Cover for the radio and a warm-running power converter on a drone's rear deck. Two satellite antennas stand on it. Positions are x rearward from the aircraft's middle, y from the centre line, z from the deck's top.

- Electronics reach z 50, over x 343 to 435 and y ±74.
- The deck begins at x 343. Leads rise in front of it, from x 322, up to z 42, and lie under the cover too.
- Two antenna mounts end at z 95, at x 388, y ±164. Each has a 12 mm threaded nose that passes up through the cover and takes a 17 mm nut. The antennas, 36 mm across, then screw on over a flat gasket.
- The cover rests at deck level and meets a lower shell behind the deck.
- Arm hinge pins at x 370, y ±266, with heads 22 mm across, stay uncovered.
- Rain, sun and dust; the converter needs some air.
- Yearly number: 100. Moulding tools over 300 mm are out of reach.

The antennas decide the shape. The cover's arch has already fallen to about 67 mm above the deck where they stand, so two round bosses rise from it to a flat seat at 97.3 mm. Each boss tapers 10° for release and has a rounded edge. Its 12.5 mm hole passes the antenna mount's nose, and the two nuts there hold the whole cover, so it needs no other screws.

It is about 460 mm wide, so I vacuum-form it in 2.3 mm ASA, which keeps its strength in sunlight. The ends lean 9° and 18° to come off the form. The lower edge is one flat trim just above the deck, quick to rout.

Two slots, 42 × 9 mm, let air in and out. They are cut in the end that faces the middle of the aircraft, high above the deck. That end looks forward, so through bare slots flight would drive rain toward the radio and the converter. Behind each slot I therefore glue a hood of 1.5 mm ASA, 10 mm deep, closed at its top, sides and back and open below. It reaches 15 mm under the slot, to z 52.5, which is 10 mm above the leads. Its lower edge ends at x 321, so that the water drips in front of both the leads and the deck. The hood's mouth, 44 × 10 mm, is larger than the slot, so it doesn't choke the air.

The part in CadQuery (millimetres):

```python
"""Rear canopy."""

import math
import cadquery as cq


def sin(degrees):
    return math.sin(math.radians(degrees))


def cos(degrees):
    return math.cos(math.radians(degrees))


def tan(degrees):
    return math.tan(math.radians(degrees))


SIDES = (-1, 1)  # left, right; also the front and the rear end
SHELL_WALL = 2.3
CANOPY_R = 9
BLEND_R = 5
UNIT_PLAY = 0.5
SPINE_BLEND = 4.5
TAIL_ROWS = [(285, 231, 98), (340, 230, 99), (395, 223, 97), (445, 208, 91), (490, 184, 80), (530, 152, 63), (565, 115, 42)]  # above the rear deck: x, half width, crown
TAIL_ARCH = (-22, 2.4, 2, 70)  # level of the widest line, fullness, height and half width of the spine
TAIL_ENDS = ((299, 9), (550, 18))  # foot and lean of each flat end
TAIL_SLOTS, TAIL_SLOT = (80, 72), (42, 9)
SLOT_HOOD = (10, 15, 1.5)  # glued inside each slot against driven rain: depth, reach under the slot, wall
ANTENNA_AT = (388, 164)
ANTENNA_POST_L = 95
ANTENNA_BOSS = (22, 10)
JACK = (12, 13)


def trimmed(body, plane):
    """The body without all that lies in front of a plane."""
    return body.cut(cq.Workplane(plane).rect(1500, 1500).extrude(600))


def floor(level):
    """A plane that faces down."""
    return cq.Plane((400, 0, level), (1, 0, 0), (0, 0, -1))


def canopy_point(row, arch, t):
    """A point of the arch at one row (x, half width, crown); t runs from -1 over the crown to 1."""
    (x, half, crown), (low, full, spine, spine_half) = row.toTuple(), arch
    a = 90 * (0.62 * abs(t) + 0.38 * abs(t) ** 3)
    r = (sin(a) ** full + max(cos(a), 0) ** full) ** (-1 / full)
    y = math.copysign(half * r * sin(a), t)
    return cq.Vector(x, y, low + (crown - low) * r * cos(a) - spine / (1 + math.exp((spine_half * half / 190 - abs(y)) / SPINE_BLEND)))


def canopy_body(wall):
    """The rear canopy as a solid, drawn in by wall."""
    arch = TAIL_ARCH
    guide = cq.Edge.makeSpline([cq.Vector(*row) for row in TAIL_ROWS])
    wires, steps = [], [k / 20 - 1 for k in range(41)]
    for k in range(15):
        row = guide.positionAt(k / 14)
        ahead, spots = row + guide.tangentAt(k / 14) * 0.1, []
        for t in steps:
            at = canopy_point(row, arch, t)
            near = min(max(t, -0.998), 0.998)
            along = canopy_point(ahead, arch, t) - at
            across = canopy_point(row, arch, near + 0.001) - canopy_point(row, arch, near - 0.001)
            out = along.cross(across).normalized()
            spots.append(at - cq.Vector(0, out.y, out.z) * (wall / (1 - out.x ** 2)))
        wires.append(cq.Wire.assembleEdges([cq.Edge.makeSpline(spots, parameters=steps), cq.Edge.makeLine(spots[-1], spots[0])]))
    body = trimmed(cq.Workplane(obj=cq.Solid.makeLoft(wires)), floor(arch[0] + 8))
    for way, (foot, lean) in zip(SIDES, TAIL_ENDS):
        normal = cq.Vector(way * cos(lean), 0, sin(lean))
        face = cq.Plane(cq.Vector(foot, 0, 0) - normal * wall, (0, 1, 0), normal)

        def on_rim(edge):
            middle = edge.positionAt(0.5)
            return abs(face.toLocalCoords(middle).z) < 0.01 and middle.z > arch[0] + 9

        body = trimmed(body, face).edges().filter(on_rim).fillet(CANOPY_R - wall)
    return body


def rounded_cone(r, flare, height, inset, edge):
    """A cone that widens along z from a flat end, with that end's edge rounded."""
    r -= inset * tan(45 - flare / 2)
    return (
        cq.Workplane("XZ")
        .polyline([(0, inset), (r, inset), (r + (height - inset) * tan(flare), height), (0, height)])
        .close()
        .revolve(360, (0, 0, 0), (0, 1, 0))
        .faces("<Z")
        .edges()
        .fillet(edge - inset)
    )


def tail_form(wall):
    form = canopy_body(wall)
    for side in SIDES:
        boss = (
            rounded_cone(*ANTENNA_BOSS, 58, wall, 4.5)
            .rotate((0, 0, 0), (1, 0, 0), 180)
            .translate((ANTENNA_AT[0], side * ANTENNA_AT[1], ANTENNA_POST_L + SHELL_WALL))
        )
        # the seam where the boss leaves the canopy
        middle = cq.Vector(ANTENNA_AT[0], side * ANTENNA_AT[1], 65)
        form = (
            form.union(boss)
            .edges()
            .filter(lambda e: e.geomType() == "BSPLINE" and (e.Center() - middle).Length < 40)
            .fillet(BLEND_R + wall)
        )
    return form


def hood_side(ahead, behind, low, high):
    """The side view of a block that leans with the front end: how far in from the end's skin it starts and stops, and its two heights."""
    foot, lean = TAIL_ENDS[0]
    corners = ((ahead, low), (behind, low), (behind, high), (ahead, high))
    return cq.Workplane("XZ").polyline([(foot + deep / cos(lean) + z * tan(lean), z) for deep, z in corners]).close()


def slot_hood():
    """Open below only, so that rain from the slot drips in front of the deck; drawn 0.5 into the wall that it is glued to."""
    (length, width), (deep, reach, wall) = TAIL_SLOT, SLOT_HOOD
    low, high, half = TAIL_SLOTS[1] - width / 2 - reach, TAIL_SLOTS[1] + width / 2 + 1, length / 2 + 1
    hood = hood_side(SHELL_WALL - 0.5, SHELL_WALL + deep + wall, low, high + wall).extrude(half + wall, both=True)
    return hood.cut(hood_side(0, SHELL_WALL + deep, low - 1, high).extrude(half, both=True))


canopy = trimmed(tail_form(0).cut(tail_form(SHELL_WALL)), floor(0.2))
canopy = canopy.cut(
    cq.Workplane("YZ", origin=(TAIL_ENDS[0][0], 0, 0))
    .pushPoints([(side * TAIL_SLOTS[0], TAIL_SLOTS[1]) for side in SIDES])
    .slot2D(*TAIL_SLOT)
    .extrude(22)
)
canopy = canopy.cut(
    cq.Workplane("XY", origin=(0, 0, ANTENNA_POST_L - 1))
    .pushPoints([(ANTENNA_AT[0], side * ANTENNA_AT[1]) for side in SIDES])
    .circle((JACK[0] + UNIT_PLAY) / 2)
    .extrude(6)
)
for side in SIDES:
    canopy = canopy.union(slot_hood().translate((0, side * TAIL_SLOTS[0], 0)))

result = canopy
```
